Side plate of a robot's upper arm, 100 a year; keep it light. Datum: shoulder axis, x to the elbow, z 0 on the inner face. A fixed cheek passes at z 11.

- Shoulder: spindle Ø25; flange screws, six M4 on Ø44 from 0°; Ø4 dowel, radius 21, 30°. Load 57 N m at peak.
- Elbow, x 260: bearing cup Ø42, 7.5 mm inside the plate; cap screws, six M2.5 on Ø50 from 0°; Ø6 stop pin, radius 26.5, 30°.
- Inside: 6 mm webs, y ±34, x 48–214; M3 screws at x 56, 130, 194.
- Motor, 42 square, passes through at x 97.7 and slides ±2. Its mount: M4, x 80.7 and 114.7, y ±27. Tensioner: M4, x 132.7, y ±9.
- Cover: M2.5, x 66.5 and 172, y ±35.
- Fixed Ø6 pin, radius 34, reaches in to z 7; it moves from 202° to 70° in the plate.
- Homing magnet Ø5 × 2: rim, 98°.

The two axes must be parallel and exactly 260 mm apart, so both are bored in one set-up, in a plate milled from 6061-T6.

It is 10 mm thick. That holds the 7.5 mm of bearing cup and still passes the cheek with 1 mm to spare. The outline follows the joints, radius 41 at the shoulder and 39.5 at the elbow, and is 85 mm deep at most.

The 57 N m enters through six M4 screws: 57 / (6 × 0.022) = 432 N each, with the dowel fixing the angle.

A 50 × 44 mm window passes the motor and leaves 2 mm at each end of its slide. A second window and a 7 mm deep pocket save about 140 g.

Web grooves are 1.5 mm deep. The groove for the fixed pin is 7 mm wide and 4 mm deep, and stops the pin about 2° past the travel at each end, so the plate itself is the end stop.

CAD program (build123d, mm):

```python
"""Far arm plate. The origin lies on the shoulder axis; the inner face, z 0 in the brief, is at z 32 here, and the outer face at z 42."""

import math
from build123d import *

UPPER_ARM = 260
J2_RANGE = (0, 132)
LEAD_IN = 0.5
PITCH = {2: 0.4, 2.5: 0.45, 3: 0.5, 4: 0.7, 5: 0.8, 6: 1}
CLEARANCE = {2: 2.4, 2.5: 2.9, 3: 3.4, 4: 4.5, 5: 5.5, 6: 6.6}
DOWEL = 4
MAGNET = 5
MAGNET_HEIGHT = 2
STOP_PIN, STOP_DEPTH, OVERTRAVEL = 6, 4, 1  # a pin runs in a groove that ends just beyond the joint's range


def polar(r, angle, centre=(0, 0)):
    return centre[0] + r * math.cos(math.radians(angle)), centre[1] + r * math.sin(math.radians(angle))


def ring(d, count, start=0, centre=(0, 0)):
    return [polar(d / 2, start + 360 * k / count, centre) for k in range(count)]


def grid(us, vs):
    return [(u, v) for u in us for v in vs]


def both(size):
    return -size, size


class Sizes(dict):
    __getattr__ = dict.__getitem__


def belt_stage(**sizes):
    """A timing belt stage, with the pitch radii and the distance of axes that its belt gives."""
    s = Sizes(sizes)
    r, big_r = (n * s.pitch / (2 * math.pi) for n in (s.small, s.big))
    centres = s.teeth * s.pitch / 2
    for _ in range(60):
        lean = math.asin((big_r - r) / centres)
        centres += (s.teeth * s.pitch - 2 * centres * math.cos(lean) - r * (math.pi - 2 * lean) - big_r * (math.pi + 2 * lean)) / 2
    return Sizes(s, r=r, big_r=big_r, centres=round(centres, 2), lean=lean)


T10 = dict(form="T10", made="polyurethane with steel cords", pitch=10, land=1, back=1, depth=2.5)  # working pull 50 N a mm of width
J3_BELT = belt_stage(**T10, teeth=50, small=15, big=20, width=16)  # 490 N at rated torque
TAPER = {32004: (20, 42, 15, 12), 32005: (25, 47, 15, 11.5), 32006: (30, 55, 17, 13)}  # bore, outside, width, width of the cup
CHEEK_R = 41
ELBOW_CAP = Sizes(d=57, circle=50, screw=2.5, start=0)
J2_FLANGE_SCREWS, J2_FLANGE_DOWEL = ring(44, 6), [polar(21, 30)]
J2_STOP, J3_STOP = Sizes(r=34, angle=202, length=24), Sizes(r=26.5, angle=30, length=14)  # pins in the far cheek and the far arm plate
ARM_IN, ARM_OUT, ARM_HALF, ARM_TOP_R = 32, 42, 42.5, 39.5
WEB_FROM, WEB_TO, WEB_MIDDLE, WEB_THICK, WEB_GROOVE, WEB_SCREWS = 48, 214, 34, 6, 1.5, (56, 130, 194)
BELT_COVER_SCREWS = grid((66.5, 172), both(35))
J3_MOTOR = UPPER_ARM - J3_BELT.centres
J3_MOUNT_SCREWS = grid((J3_MOTOR - 17, J3_MOTOR + 17), both(27))
J3_MOUNT_HALF = 25
TENSIONER = J3_MOTOR + 35
TENSIONER_SCREWS = grid([TENSIONER], both(9))
ALONG = Rot(0, 90, 0)
J2_MAGNET = Rot(0, 0, 230 - J2_RANGE[1]) * Pos(CHEEK_R, 0, 37) * ALONG
CUT = Mode.SUBTRACT


def outline(corners):
    """A face from corners (u, v), or (u, v, radius) where they are rounded."""
    with BuildSketch() as sketch:
        Polygon(*[c[:2] for c in corners], align=None)
        for u, v, radius in (c for c in corners if len(c) > 2 and c[2]):
            fillet(sketch.vertices().sort_by_distance((u, v, 0))[0], radius)
    return sketch.face()


def rectangle(u0, u1, v0, v1, radius=0):
    return outline([(u0, v0, radius), (u1, v0, radius), (u1, v1, radius), (u0, v1, radius)])


def band(circles):
    """The face inside a band drawn anticlockwise round circles (u, v, radius); radius 0 is a corner, a negative one a hollow."""
    runs = []
    for (u, v, r), (u2, v2, r2) in zip(circles, circles[1:] + circles[:1]):
        out = math.degrees(math.atan2(v2 - v, u2 - u) - math.acos((r - r2) / math.hypot(u2 - u, v2 - v)))
        runs.append((Vector(polar(r, out, (u, v))), Vector(polar(r2, out, (u2, v2)))))
    with BuildSketch() as sketch:
        with BuildLine():
            for (start, end), (following, _) in zip(runs, runs[1:] + runs[:1]):
                Line(start, end)
                if (following - end).length > 1e-6:
                    TangentArc(end, following, tangent=end - start)
        make_face()
    return sketch.face()


def slot(start, end, width):
    return band([(*start, width / 2), (*end, width / 2)])


def chamfered(corners):
    """The corners of a turned outline, with its chamfers drawn out."""
    points = []
    for before, corner, after in zip(corners[-1:] + corners[:-1], corners, corners[1:] + corners[:1]):
        here = Vector(corner[:2])
        points += [tuple(here + (Vector(other[:2]) - here).normalized() * corner[2])[:2] for other in (before, after)] if len(corner) > 2 else [corner]
    return points


def prism(face, start, end, axis="Z", mode=Mode.ADD):
    """Extrudes a face along an axis; u and v are the other two axes in the order x, y, z."""
    low = min(start, end)
    plane = {"X": Plane.YZ.offset(low), "Y": Plane.XZ.offset(-low), "Z": Plane.XY.offset(low)}[axis]
    return extrude(plane * face, abs(end - start), dir=[float(axis == a) for a in "XYZ"], mode=mode)


def turned(corners, mode=Mode.ADD):
    return revolve(Plane.XZ * outline(chamfered(corners)), Axis.Z, mode=mode)


def spots(way, level, points):
    """Places on a face that looks along way ("+Z", "-X"), with their z out of the face."""
    k = "XYZ".index(way[1])
    return [Location(Plane((*p[:k], level, *p[k:]), z_dir=[float(way[0] + "1") * (i == k) for i in range(3)])) for p in points]


def facing(side, axis="Z"):
    return ("+" if side > 0 else "-") + axis


def holes(places, steps, above=0):
    """Cuts a stepped hole at each place; steps are (diameter, depth)."""
    corners = [(0, above), *([(steps[0][0] / 2, above)] if above else []), *[(d / 2, -depth) for d, depth in steps]]
    tool = turned(corners + ([(0, corners[-1][1])] if corners[-1][0] else []), Mode.PRIVATE)
    with Locations(*places):
        add(tool, mode=CUT)


def drill_point(d, depth):
    return [(d, depth), (0, depth + d / 2 * math.tan(math.radians(20)))]


def tapped(places, d, depth, blind=True):
    core = d - PITCH[d]
    holes(places, [(d, 0), (d, depth), *([(core, depth), *drill_point(core, depth + 2 * PITCH[d])] if blind else [])])


def countersunk(places, d, depth):
    """For an ISO 10642 head."""
    holes(places, [(2.24 * d, 0), (CLEARANCE[d], (2.24 * d - CLEARANCE[d]) / 2), (CLEARANCE[d], depth)])


def seat(places, d, depth):
    holes(places, [(d + 2 * LEAD_IN, 0), (d, LEAD_IN), (d, depth)])


def magnet_pocket(place, height=MAGNET_HEIGHT):
    holes([place], [(MAGNET + 0.1, height + 0.3)], LEAD_IN)


def stop_groove(r, first, last, floor, top, pin=STOP_PIN, centre=(0, 0)):
    with BuildSketch(mode=Mode.PRIVATE) as groove:
        SlotArc(Edge.make_three_point_arc(*[(*polar(r, a, centre), 0) for a in (first, (first + last) / 2, last)]), pin + 1)
    prism(groove.face(), floor, top, mode=CUT)


def pin_groove(pin, limits, face):
    stop_groove(pin.r, pin.angle - limits[1] - OVERTRAVEL, pin.angle - limits[0] + OVERTRAVEL, face - STOP_DEPTH, face)


def cap_screws(cap, centre=(0, 0)):
    return ring(cap.circle, 6, cap.start, centre)


def arm_plate_blank(side):
    out, thick = facing(side), ARM_OUT - ARM_IN
    prism(band([(0, 0, CHEEK_R), (228, 40 - ARM_HALF, 40), (UPPER_ARM, 0, ARM_TOP_R), (228, ARM_HALF - 40, 40)]), side * ARM_IN, side * ARM_OUT)
    seat(spots("+Z", max(side * ARM_IN, side * ARM_OUT), [(0, 0)]), 25, thick)
    seat(spots(out, side * ARM_OUT, [(UPPER_ARM, 0)]), TAPER[32004][1], thick)
    tapped(spots(out, side * ARM_OUT, cap_screws(ELBOW_CAP, (UPPER_ARM, 0))), ELBOW_CAP.screw, thick, blind=False)
    for y in both(WEB_MIDDLE):  # grooves that locate the webs
        prism(slot((WEB_FROM, y), (WEB_TO, y), WEB_THICK + 0.1), side * ARM_IN, side * (ARM_IN + WEB_GROOVE), mode=CUT)
    countersunk(spots(out, side * ARM_OUT, grid(WEB_SCREWS, both(WEB_MIDDLE))), 3, thick)


with BuildPart() as plate:
    arm_plate_blank(1)
    prism(rectangle(J3_MOTOR - J3_MOUNT_HALF, J3_MOTOR + J3_MOUNT_HALF, *both(22), 6.5), ARM_IN, ARM_OUT, mode=CUT)
    prism(rectangle(146, 220, *both(27), 8), ARM_IN, ARM_OUT, mode=CUT)
    prism(rectangle(31, 66, *both(26), 8), ARM_IN, ARM_IN + 7, mode=CUT)
    tapped(spots("+Z", ARM_OUT, J2_FLANGE_SCREWS + J3_MOUNT_SCREWS + TENSIONER_SCREWS), 4, ARM_OUT - ARM_IN, blind=False)
    seat(spots("+Z", ARM_OUT, J2_FLANGE_DOWEL), DOWEL, ARM_OUT - ARM_IN)
    tapped(spots("+Z", ARM_OUT, BELT_COVER_SCREWS), 2.5, ARM_OUT - ARM_IN, blind=False)
    pin_groove(J2_STOP, J2_RANGE, ARM_OUT)
    seat(spots("+Z", ARM_OUT, [polar(J3_STOP.r, J3_STOP.angle, (UPPER_ARM, 0))]), STOP_PIN, ARM_OUT - ARM_IN)
    magnet_pocket(J2_MAGNET)

result = plate.part
```
